Two identical halves close the magnetic circuit of a small 250 kHz switching transformer. Design the half; 4,000 are needed a year.

The bobbin is finished. From its centre:
- Its bore is 5.2 mm wide and 5.8 mm deep.
- The body is 14.1 mm wide and 6.7 mm high over the cheeks, and the winding is 14 mm in diameter.
- Rails 6.0 mm apart guide the core above and below.
- The surrounding tray is 22 mm long inside, and its floor lies 8.2 mm below the centre.

Electrical needs:
- 100 µH within 10% on 30 turns.
- A peak current of 0.6 A without saturating.

Leave 0.2 mm or more of play on every side in and round the bobbin. The winding may reach 100 °C.

At 250 kHz a metal core would heat up with eddy currents, so this is manganese-zinc ferrite, pressed and fired. Everything follows one E outline along the pressing direction, 5.4 mm thick.

The centre leg is 4.8 × 5.4 mm, which leaves 0.2 mm a side in the bore. Its 25.9 mm² and a 0.3 mm gap would give µ₀ × 30² × 25.9 mm² / 0.3 mm = 98 µH. The field that bulges out round the gap raises this by a factor of about 1 + 0.3 / √25.9 × ln(2 × 7.2 / 0.3) = 1.23, and the ferrite's own path, 32 mm at a permeability of about 2,000, takes off 5%. That makes about 114 µH, which would miss the upper limit of 110 µH, so the gap is 0.35 mm. The same sum then gives 84 µH × 1.26 × 0.95, or about 100 µH. At 0.6 A the flux density is about 0.08 T, far from saturation.

Each half gives half the gap: its centre leg is ground 0.175 mm short, while the outer legs are ground to meet. Grinding also keeps the scatter of firing out of the gap. The depth is trimmed to the measured inductance, since the fringing is only an estimate.

The yoke is 2.4 mm high, half the centre leg's width, because it carries half the flux. The outer legs are 2.7 mm wide. The window is 14.6 mm wide and 3.6 mm deep in each half, which leaves 0.25 mm round the bobbin. The half is 20 mm long and 6 mm high.

The model, in CadQuery:

```python
"""Small core. One E half, legs down; the centre leg is ground short for the gap."""

import cadquery as cq

length, half, thick = 20, 6, 5.4
window, leg, yoke = 14.6, 4.8, 2.4
CORE_GAP = 0.35

core = (
    cq.Workplane("XY")
    .box(length, thick, half, centered=(True, True, False))
    .cut(cq.Workplane("XY").box(window, thick, half - yoke, centered=(True, True, False)))
    .union(
        cq.Workplane("XY", origin=(0, 0, CORE_GAP / 2))
        .box(leg, thick, half - CORE_GAP / 2, centered=(True, True, False))
    )
)

result = core
```
